A rail vehicle's chassis is a 6.35 mm steel deck with beams under it. This beam stiffens one long side. Positions are from the beam's middle.

- Fits between two cross members whose faces are 1,505 mm apart.
- The deck lies on top. Its M6 holes are 15 mm outboard of the beam's centre line, at −687.5, −477.5, −297.5, −27.5, 242.5, 422.5 and 632.5 mm.
- Carries 80 N m of bending in the vertical plane; the axles are 1,445 mm apart.
- Room: 35 mm below the deck, 45 mm to either side of the centre line.
- Customers' fittings must attach anywhere along it later.
- Dry hall. 120 a year.

Fittings at any place along the beam call for continuous grooves, so I take a slotted extrusion in 6063-T6, 60 mm wide and 30 mm high, sawn to 1,504 ±0.5 mm and anodised. Sawn to 1,505 ±0.5 mm, it could be 0.5 mm too long for the gap between the cross members; now it has 0.5 to 1.5 mm of play, which costs nothing, because the deck's nuts slide. It has six grooves with 6.2 mm mouths: two each in the top and bottom and one in each edge. The deck's screws meet nuts in the outer top groove, 15 mm off centre, so nothing is drilled and the hole positions can change with an order. The cross members close the grooves' ends: the deck's nuts slide in before the beam is fitted, and customers' later fittings need nuts that swing in through the mouth.

Laid flat, the section has about 78,000 mm⁴. The stress is 80,000 × 15 / 78,000 = 15 MPa. Stiffness matters more: alone, the beam would sag 80,000 × 1,445² / (8 × 70,000 × 78,000) = 3.8 mm. The deck, screwed on every 180 to 270 mm, shares the bending and reduces that; by how much is to be measured. A beam on edge would be stiffer, but 60 mm doesn't fit under the deck.

The part in FreeCAD (millimetres):

```python
"""Side beam. Its length runs along Z from the middle, and the deck lies on its +Y side."""

import FreeCAD as App
import Part
from FreeCAD import Vector

BOTH = (1, -1)
CELL, CORE, SLOT_6 = 30, 6.8, [(3.1, 0), (3.1, 3), (8, 3), (8, 5), (3.8, 9.2)]
FAR_END, NEAR_END = -755, 810
END_PLAY = 1  # both ends together, so that a saw cut of ±0.5 still fits between the cross members
LONG_L = NEAR_END - FAR_END - 2 * CELL - END_PLAY


def prism(points):
    """A polygon, extruded over the length of the beam."""
    corners = [Vector(x, y, -LONG_L / 2) for x, y in points]
    face = Part.Face(Part.makePolygon(corners + corners[:1]))
    return face.extrude(Vector(0, 0, LONG_L))


def slotted(bar, grooves, cores, voids=()):
    """An extruded section. A slot is (x, y, angle); at 0 it opens toward +Y."""
    tools = []
    for x, y, angle in grooves:
        slot = prism([(w, -d) for w, d in SLOT_6] + [(-w, -d) for w, d in SLOT_6[::-1]])
        slot.rotate(Vector(0, 0, 0), Vector(0, 0, 1), angle)
        slot.translate(Vector(x, y, 0))
        tools.append(slot)
    for x, y in cores:
        tools.append(Part.makeCylinder(CORE / 2, LONG_L, Vector(x, y, -LONG_L / 2)))
    for void in voids:
        tools.append(prism(void))
    return bar.cut(tools)


def between_cores(x, y):
    """The void between two cores that lie side by side along X."""
    return [(x + u, y + v) for u, v in [(9, -3.8), (9, 3.8), (4, 9), (4, 12), (-4, 12), (-4, 9), (-9, 3.8), (-9, -3.8), (-4, -9), (-4, -12), (4, -12), (4, -9)]]


def make_side_beam():
    """30 x 60"""
    h = CELL / 2
    bar = Part.makeBox(2 * CELL, CELL, LONG_L, Vector(-CELL, -h, -LONG_L / 2))
    bar = bar.makeFillet(1.5, [e for e in bar.Edges if e.BoundBox.ZLength > 1])
    grooves = [(s * h, h, 0) for s in BOTH] + [(s * h, -h, 180) for s in BOTH] + [(-CELL, 0, 90), (CELL, 0, 270)]
    return slotted(bar, grooves, [(h, 0), (-h, 0)], [between_cores(0, 0)])


result = make_side_beam()
Part.show(result)
```
